- Lower of two flat sheets that form a toy butterfly's body. It joins the wings' hinge frames to the post that carries them, and must read as a butterfly from above.
- Datum: midway between the frames; y to the rear, mm.
- Frames: two upright sheets across the body at y = ±19, 15 wide, with tabs 9 long passing down through it. Below it each tab forks over the post, 6 deep.
- Post: a fore-and-aft sheet below, on the middle line, with tabs 9 long at y = -10 and 7. An M2 screw with a 6 mm washer enters each from above.
- All sheets are 2.3 to 2.7 thick.
- Wing hinges: x = ±4, 8 above the top face; arms of 3.75 radius turn there.
- Load: about 13 N up or down at one hinge line when a wing is held at its outer edge.
- The whole toy must stay within 135 from front to rear.
- Indoor use; 30,000 a year.

A flat silhouette with four slots is enough here, so the piece is laser cut from 2.5 mm plywood. The beam follows the curved outline as easily as a straight one.

Around the frames the body is roughly 15 mm wide, matching them, and leaves about 3 mm of wood beyond each end of their slots. The two post slots lie along the middle. Because they sit at -10 and 7 rather than evenly, the body fits only with its head to the front. The 6 mm washers bridge the 2.7 mm slots and pull the body on to the post.

A held wing puts 13 N only 4 mm off the middle line, about 50 N mm, so the two screwed tabs and the frames share a small rocking load.

Tail, head and disc-tipped antennae bring the length to 118 mm. The antenna stems are about 2.2 mm wide. They are the weak spot in a fall, and I accept that for the look.

The part in build123d (millimetres):

```python
"""Lower body."""

from build123d import *

T = 2.5  # sheet thickness; 2.3 to 2.7 as delivered
BODY_TAB = 9  # tab length in the butterfly
TAB_GRIP = 0.2  # a slot is this much shorter than its tab, which crushes to fit
SLOT_PLAY = 0.2
SLOT_W = T + SLOT_PLAY  # slots take the thickest sheet
NIB_L, NIB_H = 1.2, 0.2  # crush nibs on their walls centre the sheet, and reach the thinnest
POST_TAB_YS = (-10, 7)  # the body goes on one way only
FRAME_Y = 19
BODY_EDGE = [  # right half, from the tail to the forehead
    [(0, 56.5), (0.5, 56.3), (0.9, 55.5)],
    [(0.9, 55.5), (2.6, 50), (4.8, 43), (6.6, 36), (7.7, 27), (7.2, 19), (5.9, 14), (4.7, 9), (5.7, 4), (7.1, 0), (7.6, -3)],
    [(7.6, -3), (7.6, -26.8)],
    [(7.6, -26.8), (7.3, -27.7), (6.3, -28.2)],
    [(6.3, -28.2), (4.6, -28.4), (3.4, -29.3), (3.1, -30.7), (4, -33.5), (5.4, -37.5), (6.2, -42), (5.9, -45), (4.9, -47.2), (4.1, -48.6)],
    [(4.1, -48.6), (6, -51.5), (9.5, -55.2)],
    [(9.5, -55.2), (8.2, -57)],
    [(8.2, -57), (4.7, -53.4), (2.6, -50.1)],
    [(2.6, -50.1), (1.4, -51), (0, -51.3)],
]
ANTENNA_AT, ANTENNA_D = (10.3, -57.6), 7.5


def nibbed(start, end):
    """One wall of a slot, with two crush nibs: pairs of along and across."""
    half, quarter = SLOT_W / 2, (end - start) / 4
    nib = [(-NIB_L / 2, half), (0, half - NIB_H), (NIB_L / 2, half)]
    return [(start, half), *[(at + u, v) for at in (start + quarter, end - quarter) for u, v in nib], (end, half)]


def slot(length, rotation=0):
    half = (length - TAB_GRIP) / 2
    wall = nibbed(-half, half)
    Polygon(*[(u, -v) for u, v in wall], *reversed(wall), rotation=rotation, align=None, mode=Mode.SUBTRACT)


def drawn(strokes):
    """The face inside a closed chain of strokes: two points make a line, three an arc, more a spline."""
    with BuildSketch() as shape:
        with BuildLine():
            for points in strokes:
                {2: Line, 3: ThreePointArc}.get(len(points), Spline)(*points)
        make_face()
    face = shape.face()
    return face if face.normal_at().Z > 0 else -face


def body_outline():
    """Tail, thorax, head and antennae, with slots for the cross frames."""
    add(drawn(BODY_EDGE + [[(-x, y) for x, y in points] for points in BODY_EDGE]))
    with Locations(ANTENNA_AT, (-ANTENNA_AT[0], ANTENNA_AT[1])):
        Circle(ANTENNA_D / 2)
    with Locations((0, -FRAME_Y), (0, FRAME_Y)):
        slot(BODY_TAB)


with BuildPart() as body:
    with BuildSketch():
        body_outline()
        with Locations(*[(0, y) for y in POST_TAB_YS]):
            slot(BODY_TAB, 90)
    extrude(amount=T)

result = body.part
```
